Needed: the upper deck of a hand-built solar rover. It keeps a round motor down on its seat and carries the wiring block. Datum: middle of the motor; x along its shaft, y rearward, z up.

- Motor can: 24.4 across, 12.3 long. Deck underside at z = 7.2.
- Mast: 15 x 2.5 in section, centred at y = -15.7, with 20 mm wide shoulders under the deck. The deck slides down 53.5 mm of mast to reach them, and a key then locks it from above at a height of 2.5 over the shoulders.
- Cross wall: supports the deck at y = 27.5 and has an upward tab 10 x 2.5, 2.5 long.
- Wiring block: 16 wide, 18 long, centred at y = 23.5, stuck on top with foam tape 25 wide and 20 long, centred at y = 24.5.
- Solar panels above leave a gap of x = ±13, through which the deck must lift out.
- A flicked wheel lifts the motor with 0.6 N and pushes it along y with 1.3 N.
- 20,000 a year.

The deck has to act as a spring clamp as well as a shelf. At its underside the can is 19.70 mm wide. I make the window 19.60 mm long, so the can's skin meets it 0.07 mm early. The deck bows by that much once the key locks it, and keeps the can on its seat against the 0.6 N lift. The window is 12.2 mm across, which also grips the can's flat ends.

The key's height calls for 2.5 mm sheet. Plywood of that thickness can bow and is cut by laser in one pass with its openings.

The mast's slot is 15.2 x 2.7 mm, loose enough to slide the whole way down. The cross wall's slot is 9.9 x 2.4 mm and grips its tab. At 23 mm wide the deck leaves 5.4 mm of wood on each side of the motor and passes the panels with 1.5 mm a side, or 0.5 mm at the block's foam tape. It ends at y = 32.5, level with the back of the wiring block. The front is a half oval round the mast.

CAD program (OpenSCAD, mm):

```openscad
// Motor deck. Origin: on the underside, over the middle of the motor.
// Its window is short by the grip, so that the deck bows 0.07 over the RF-300's can and holds it down on its seat.

$fn = 96;

PLY = 2.5; // set to each batch of sheet as measured; every slot follows it
GRIP = 0.1; // a fixed slot is this much smaller than its tab; a trial joint sets the kerf for each batch
SLIDE = 0.2; // a sliding slot is this much larger
TAB = 10;
WHEEL_R = 15;
AXLE_Z = WHEEL_R;
WHEELBASE = 55;
RAIL_R = 1.5;
POST_Y = WHEELBASE / 2;
SADDLE_TOP = 36;
MAST_Y = -15.7;
MAST_W = 15;
COLLAR_W = 23;
COLLAR_L = 14;
MOTOR_DECK_END = 32.5;
CENTRES = 13.8; // height of the motor shaft over the front axle, with the rover on its wheels; lifted, the axle drops to 14
MOTOR_Z = AXLE_Z + CENTRES;
CAN_R = 12.2;
CAN_L = 12.3;

// The width of the motor's can at that height.
function can_chord(z) = 2 * sqrt(pow(CAN_R, 2) - pow(z - MOTOR_Z, 2));

module outline() {
    difference() {
        hull() {
            translate([0, MAST_Y])
                scale([1, COLLAR_L / COLLAR_W])
                    circle(d = COLLAR_W);
            for (side = [-1, 1])
                translate([side * (COLLAR_W / 2 - RAIL_R), MOTOR_DECK_END - RAIL_R])
                    circle(r = RAIL_R);
        }
        translate([0, MAST_Y])
            square([MAST_W + SLIDE, PLY + SLIDE], center = true);
        square([CAN_L - GRIP, can_chord(SADDLE_TOP) - GRIP], center = true);
        translate([0, POST_Y])
            square([TAB - GRIP, PLY - GRIP], center = true);
    }
}

linear_extrude(height = PLY)
    outline();
```
